Please design the gloss black band that wraps round the front of a pool cleaner's upper shell. It is there for looks only.

It lies in a recess that runs round the nose and back along both flanks. Heights are from the recess's lower ledge; x is forward from the product's middle. The recess floor at the ledge reaches x 209 in front and 138.8 mm to either side, and leans inward as it rises: 13 mm up it reaches x 198.2 and 137.5 mm. At the ledge its front corners begin 74 mm behind the front and end 68 mm in from the sides. The recess is at least 3.8 mm deep. It ends at x 103 at the ledge and x 90 at the top. Another strip begins at height 13 mm. The ledge is 3 mm thick and may be pierced on the flanks between x 105 and 131; there are 6 mm free below it.

It gets sun, chlorine and knocks against pool walls, and must not rattle or float off. It goes on from above, in seconds. 20,000 a year.

Sun and gloss point to ASA, moulded in black so that it needs no paint. The band follows the recess floor with 0.1 mm of air behind it and is 1.9 mm thick along the flanks. In a recess at least 3.8 mm deep its face stays below the shell's surface, so a pool wall meets the shell first.

It is 12.6 mm high, which leaves 0.4 mm to the strip above. The ends are cut to the recess's slant, with a gap of 1 mm at the ledge and 0.6 mm at the top.

Four snap tabs hold it, two on each flank at x 112 and 126, each 8 mm wide. They pass down through the ledge and catch 0.1 mm under it. Their tips are sloped, so the band is simply pressed down from above, with no screws. The nose has no tabs, and the band's own stiffness doesn't keep it down: on the tabs alone, the band can tip on its ends at x 104 until the front tabs catch at x 130, which lets the nose rise 0.1 x (209 - 104) / (130 - 104) = 0.4 mm, up to the strip above, and rattle. So the band is bedded on five 3 mm dabs of neutral-cure silicone, put halfway up the recess floor just before it goes on: one at the nose, one at each front corner and one on each flank at x 119. There the dab lies between the paths of the two tabs, which would otherwise wipe it down into their slots. The tabs hold the band while the silicone sets.

The part in CadQuery (millimetres):

```python
"""Visor: the black band. The recess's lower ledge is at z = 184.5; the trim strip is the strip above the band."""

import cadquery as cq

WALL = 3  # thickness of the shell's ledge
LEFT, RIGHT = 1, -1
SIDES = (LEFT, RIGHT)
RIM_Z = 213
VISOR_Z = 184.5
TRIM_Z = 197.5
VISOR_FLOOR = ((VISOR_Z, -100, 209, 138.8, 10, 10, 74, 68), (214, -100, 184.5, 135.9, 10, 10, 71, 68))
VISOR_TAIL = (91, 104)
BAND_T = 2
VISOR_TABS = (112, 126)


def inset(row, by, front=1.0):
    """A plan outline moved inward."""
    z, rear, nose, half, *corners = row
    return (z, rear + by, nose - by * front, half - by, *(max(c - by, 2) for c in corners))


def between(low, high, z):
    """The plan outline at height z on the straight line through two others."""
    return tuple(a + (b - a) * (z - low[0]) / (high[0] - low[0]) for a, b in zip(low, high))


def plan(z, rear, front, half, rear_l, rear_c, front_l, front_c):
    """The body's outline from above: straight sides, bowed ends and eased corners."""
    bow, ease, edges = 0.045, 0.66, []

    for s, x, long, deep, far in ((1, front, front_l, front_c, rear + rear_l), (-1, rear, rear_l, rear_c, front - front_l)):
        y = half - deep
        start = cq.Vector(x - s * long, -s * half, z)
        corner = cq.Vector(x - s * bow * (y + 2 * deep), -s * half, z)
        end = cq.Vector(x - s * bow * y, -s * y, z)
        curve = [start, start + (corner - start) * ease, end + (corner - end) * ease, end]
        other = [cq.Vector(p.x, -p.y, z) for p in reversed(curve)]
        edges += [
            cq.Edge.makeBezier(curve),
            cq.Edge.makeBezier([end, cq.Vector(x + s * bow * y, 0, z), other[0]]),
            cq.Edge.makeBezier(other),
            cq.Edge.makeLine(other[-1], cq.Vector(far, s * half, z)),
        ]
    return cq.Wire.assembleEdges(edges)


def band(out, z0=VISOR_Z - 6, z1=RIM_Z + 3):
    """All that lies behind the floor of the visor's recess, or behind a face so far outside it."""
    outlines = [plan(*inset(between(*VISOR_FLOOR, z), -out, front=1.25)) for z in (z0, z1)]
    return cq.Workplane(obj=cq.Solid.makeLoft(outlines, True))


tail = VISOR_TAIL
z0 = VISOR_Z
z1 = TRIM_Z - 0.4

side = (
    cq.Workplane("XZ")
    .polyline([(tail[0], z1), (tail[1], z0), (260, z0), (260, z1)])
    .close()
    .extrude(200, both=True)
)
strip = (
    band(BAND_T)
    .cut(band(0.1, VISOR_Z - 7, RIM_Z + 4))  # the 0.1 behind it takes the dabs of silicone that keep the nose from rattling
    .intersect(side)
)

# snap tabs
y = between(*VISOR_FLOOR, z0)[3]
catch = z0 - WALL - 0.1
tab = [
    (0.2, z0 + 0.5),
    (0.6, catch - 3),
    (1.4, catch - 3),
    (BAND_T + 0.7, catch - 0.6),
    (BAND_T + 0.7, catch),
    (BAND_T + 0.05, catch),
    (BAND_T, z0),
    (BAND_T - 0.3, z0 + 0.5),
]
for x in VISOR_TABS:
    for s in SIDES:
        strip = strip.union(
            cq.Workplane("YZ", origin=(x - 4, 0, 0))
            .polyline([(s * (y + out), height) for out, height in tab])
            .close()
            .extrude(8)
        )

result = strip
```
